- Closes the open channel of a telescopic shank, holds its length-setting pin and ends its travel.
- Datum: knee axis; y down the link, x across it, mm.
- Sleeve: 54 wide, ends at y 280, channel 36.2 wide. M4 threads at x ±22.5, y 100, 160, 220 and 270.
- Slider lies 0.1 below the keeper. A screw head on it, 8.5 across and 5 high, travels from y 91 to 241 and must stop at both ends.
- Index plunger: M10 thread 10 long, 6 pin, at y 260 on the centreline.
- Hand lever: M6 × 12, pressing on the slider beside its row of 6.1 index holes.
- The knee's cover sweeps a radius of 78 about the axis.
- Load, at the longest setting, where the slider overlaps the sleeve by 76: 54 Nm twists it about its length and 41 Nm prises it sideways out.
- 80 a year.

Twist lifts one edge of the slider. With two thirds of its 36 mm width as the lever that is 54 / 0.024 = 2.2 kN, mostly on the two lower M4 screws of that side. Prising adds 41 / 0.051 = 0.8 kN near one end of the overlap, on the two screws of one row, so the worst screw sees about 1.5 kN, and a 5 mm plate of 6061 suffices.

The plunger wants more: its thread is 10 mm long. I therefore mill the keeper from flat bar and leave a boss, 34 × 40 mm and 10 mm thick, round plunger and lever, with 5 mm everywhere else.

A slot 8.7 mm wide has its end centres at y 91 and 241. The screw head fits in it with 0.2 mm to spare and lies flush with the 5 mm plate; the slot's round ends are the travel stops. The lever's M6 thread sits 11 mm off the centreline, where its tip meets solid slider and the wall to the slot is still 3.6 mm.

The plate is as wide as the sleeve and starts at y 82, clear of the sweeping knee cover.

The model, in CadQuery:

```python
"""Shank keeper. Origin on the knee axis; y points up the link here, so places below the knee are negative; z runs outward from the face on the sleeve."""

import cadquery as cq

SHANK_RANGE = (340, 490)
CLEAR = {3: 3.4, 4: 4.5, 5: 5.5, 6: 6.6, 8: 9}
PLATE = 5
SLEEVE_L = 280
SLEEVE_W = 54
SHANK_STOP = 249
SHANK_KEEPER_TOP = 82
KEEPER_X = 22.5
KEEPER_ROWS = (-100, -160, -220, -270)
PLUNGER_Y = -260
LEVER_AT = (11, -240)
STOP_SLOT = 8.7
KEEPER_BOSS = (17, (-272, -232), 10)  # half width, ends, thickness

KEEPER_BOLTS = [(x, y) for x in (-KEEPER_X, KEEPER_X) for y in KEEPER_ROWS]


def panel(width, y0, y1, thickness, r):
    return (
        cq.Workplane("XY")
        .moveTo(0, (y0 + y1) / 2)
        .rect(width, y1 - y0)
        .extrude(thickness)
        .edges("|Z")
        .fillet(r)
    )


def keeper(top, lengths, stop):
    """Closes a sleeve's channel; its slot ends the slider's travel."""
    half, ends, thickness = KEEPER_BOSS
    shortest, longest = lengths
    return (
        panel(SLEEVE_W, -SLEEVE_L, -top, PLATE, 3)
        .union(panel(2 * half, *ends, thickness, 4))
        .moveTo(0, stop - (shortest + longest) / 2)
        .slot2D(longest - shortest + STOP_SLOT, STOP_SLOT, 90)
        .cutBlind(thickness)
        .pushPoints(KEEPER_BOLTS)
        .circle(CLEAR[4] / 2)
        .cutBlind(PLATE)
        .pushPoints([(0, PLUNGER_Y)])
        .circle(10 / 2)
        .cutBlind(thickness)
        .pushPoints([LEVER_AT])  # the lever bears beside the index holes
        .circle(6 / 2)
        .cutBlind(thickness)
    )


result = keeper(SHANK_KEEPER_TOP, SHANK_RANGE, SHANK_STOP)
```
